A lift thruster hangs out from the vehicle's starboard side, and this part joins it to the hull. Heights are from the hull's axis, y runs aft from the nose ring.

The hull offers a flat face 250 mm out, made of strips 70 mm high. M8 screws may pass at y = 1,140.5 and 1,173.5, both 17.5 mm up and 17.5 mm down. Four more may pass at y = 1,040, 1,073, 1,241 and 1,274, 17.5 mm down.

The thruster's frame is a level plate 10 mm thick. Its edge butts against your part at axis height, from y = 1,178 to 1,318, with M6 threads at y = 1,197, 1,231, 1,265 and 1,299. A fairing comes within a millimetre of your outer face, and its lips reach in over your upper and lower edges, 33.5 mm above and below the axis. The thruster's axis stands 360 mm out, and it pushes 135 N up or down. Sea water, 12 a year.

The thruster's frame goes on first, from behind, and the plate is then screwed to the hull from outside. So the plate is countersunk on both faces: four M6 inside, eight M8 outside. The inner face lies flat on the strips, and the outer one clears the fairing.

It is 6061-T6, 10 mm thick, cut by laser and bevelled by 3 mm round its outer edge. The thickness takes either head fully. It is 420 mm long and 66 mm high, just inside the strips' height and half a millimetre clear of each of the fairing's lips.

The thrust acts 100 mm from the outer face: 13.5 N m. The frame's edge pries on only 5 mm, so the four M6 screws pull with 2.7 kN together, or 675 N each. The M8 rows have a far longer lever and see about 300 N in all.

Ahead of the screw at y = 1,040 the plate has no holes. The strips behind it are solid there, so no screw could pass, and empty holes would only hold sea water against the strips.

The part in build123d (millimetres):

```python
"""Lift plate starboard."""

import math
from build123d import *

def tan(degrees):
    return math.tan(math.radians(degrees))


PORT = (1, 0, 0)
STARBOARD = (-1, 0, 0)
UP = (0, 0, 1)
CLEAR = {2: 2.4, 2.5: 2.9, 3: 3.4, 4: 4.5, 5: 5.5, 6: 6.6, 8: 9, 10: 11}
SKIN = 244  # half width under the strips
STRIP_T = 6
STRIP_OUT = SKIN + STRIP_T
ROW, SCREW_STEP = 17.5, 33  # the strips' screws: rows above and below the axis, and pitch along it
STRAP_SCREWS = (-117, -84, 84, 117)
HOOP_Y, HOOP_STEP = 590, 567
HOOPS = [HOOP_Y + k * HOOP_STEP for k in range(3)]
LIFT_Y = 1248
SPIDER_SCREWS = (-51, -17, 17, 51)
LIFT_PLATE, LIFT_PLATE_T, LIFT_PLATE_H, LIFT_PLATE_CHAMFER = (965, 1385), 10, 66, 3


def arc(a, b, radius):
    """The short arc from a to b; it turns left if the radius is positive."""
    chord = b - a
    sag = abs(radius) - math.sqrt(max(radius**2 - chord.length**2 / 4, 0))
    return Edge.make_three_point_arc(a, (a + b) / 2 + Vector(chord.Y, -chord.X).normalized() * math.copysign(sag, radius), b)


def outline(points, plane=Plane.XY):
    """A face through points (u, v); (u, v, radius) is reached on an arc."""
    edges = []
    for a, b in zip(points[-1:] + points[:-1], points):
        p, q = Vector(*a[:2]), Vector(*b[:2])
        if (q - p).length > 1e-6:
            edges.append(arc(p, q, b[2]) if len(b) > 2 else Edge.make_line(p, q))
    face = Face(Wire(edges))
    return plane * (face if face.normal_at().Z > 0 else -face)


def rounded(corners, plane=Plane.XY):
    """A polygon whose corners (u, v, radius) are filleted."""
    points = []
    for before, corner, after in zip(corners[-1:] + corners[:-1], corners, corners[1:] + corners[:1]):
        c = Vector(*corner[:2])
        if len(corner) < 3:
            points.append(corner)
            continue
        a, b = (Vector(*before[:2]) - c).normalized(), (Vector(*after[:2]) - c).normalized()
        back = corner[2] / tan(a.get_angle(b) / 2)
        points += [tuple(c + a * back)[:2], (*tuple(c + b * back)[:2], math.copysign(corner[2], b.cross(a).Z))]
    return outline(points, plane)


def slab(u0, u1, v0, v1, plane=Plane.XY, radius=0):
    return rounded([(u, v, radius) if radius else (u, v) for u, v in ((u0, v0), (u1, v0), (u1, v1), (u0, v1))], plane)


def buttock(x):
    """The plane (y, z) along the hull at x; it faces to port."""
    return Plane.YZ.offset(x)


def spot(point, way=UP, across=None):
    """A place on a face: its z points out of the work."""
    return Plane(tuple(point), x_dir=across and tuple(across), z_dir=tuple(way)).location


def cut(places, profile):
    tool = Solid.revolve(outline(profile, Plane.XZ), 360, Axis.Z)
    add([place * tool for place in places], mode=Mode.SUBTRACT)


def countersink(places, size, depth):
    """For an ISO 10642 head, 2.24 d across."""
    head, hole = 1.12 * size, CLEAR[size] / 2
    cut(places, [(0, 0.5), (head + 0.5, 0.5), (hole, hole - head), (hole, -depth), (0, -depth)])


def side_spots(points, x=STRIP_OUT):
    return [spot((x, y, z), PORT) for y, z in points]


def hoop_screws(y, z):
    return [(y + k * SCREW_STEP / 2, z) for k in (-1, 1)]


def strap_screws(y):
    return [(y + k, -ROW) for k in STRAP_SCREWS]


def lift_plate_screws():
    return hoop_screws(HOOPS[1], ROW) + hoop_screws(HOOPS[1], -ROW) + strap_screws(HOOPS[1])


def make_lift_plate_port():
    face = STRIP_OUT + LIFT_PLATE_T
    with BuildPart() as plate:
        extrude(slab(*LIFT_PLATE, -LIFT_PLATE_H / 2, LIFT_PLATE_H / 2, buttock(STRIP_OUT), 8), LIFT_PLATE_T)
        chamfer(plate.edges().group_by(Axis.X)[-1], LIFT_PLATE_CHAMFER)
        countersink(side_spots(lift_plate_screws(), face), 8, LIFT_PLATE_T)
        countersink([spot((STRIP_OUT, LIFT_Y + y, 0), STARBOARD) for y in SPIDER_SCREWS], 6, LIFT_PLATE_T)
    return plate.part


result = mirror(make_lift_plate_port(), Plane.YZ)
```
